An actuator is held to its mount by long M4 × 100 cap screws put in from the back, through a closed case where nobody can see the far end. This part leads one screw and carries its clamping force. Distances run from the front plate's front face.

- Front plate: 6 mm thick, with a recess 8.1 mm across and 1.5 mm deep in its rear face and a 4.5 mm hole beyond.
- The screw must enter the mount, which touches the front face, by 6.5 mm.
- Rear plate: a plain 8.1 mm hole, from 40 to 46 mm.
- Screw head 7 mm across; clamping force up to 2 kN, none of which may reach the rear plate.
- 1,200 a year.

A plain length of drawn 6061-T6 tube is enough: sawn, deburred and bonded into the front plate's recess. Nothing needs machining.

The length follows from the screw. Of its 100 mm, 6.5 mm go into the mount and 4.5 mm through the plate below the recess, which leaves 89 mm under the head.

Outside it is 8 mm, a loose fit in both holes, so it slides in the rear plate and passes no force there. The wall is 1.5 mm. The 5 mm bore guides an M4 thread to the hole with 0.5 mm to spare all round, yet still carries the 7 mm head.

The ring under the head is the tightest spot. The head's bearing face may be only 6.53 mm across, and 2 kN on the 13.9 mm² outside the bore is 144 MPa. In the tube itself it is 65 MPa. Both are well below yield, which is 240 MPa in the T6 temper.

The model, in CadQuery:

```python
"""Guide tube. Leads a joining screw through the closed actuator, and takes its clamping force to the front plate.

z = 0 is the end under the screw's head. JOINING_Y and FRONT_Y run from the mount's far face, 36 mm ahead of the front plate's front face.
"""

import cadquery as cq

MOUNT_D = 36
JOINING_L = 100
JOINING_GRIP = 6.5
JOINING_Y = MOUNT_D - JOINING_GRIP + JOINING_L
TUBE_D = 8
TUBE_WALL = 1.5
TUBE_SEAT = 1.5
FRONT_T = 6
FRONT_Y = MOUNT_D + FRONT_T

TUBE_L = JOINING_Y - FRONT_Y + TUBE_SEAT

guide = (
    cq.Workplane("XY")
    .circle(TUBE_D / 2)
    .circle(TUBE_D / 2 - TUBE_WALL)
    .extrude(TUBE_L)
)

result = guide
```
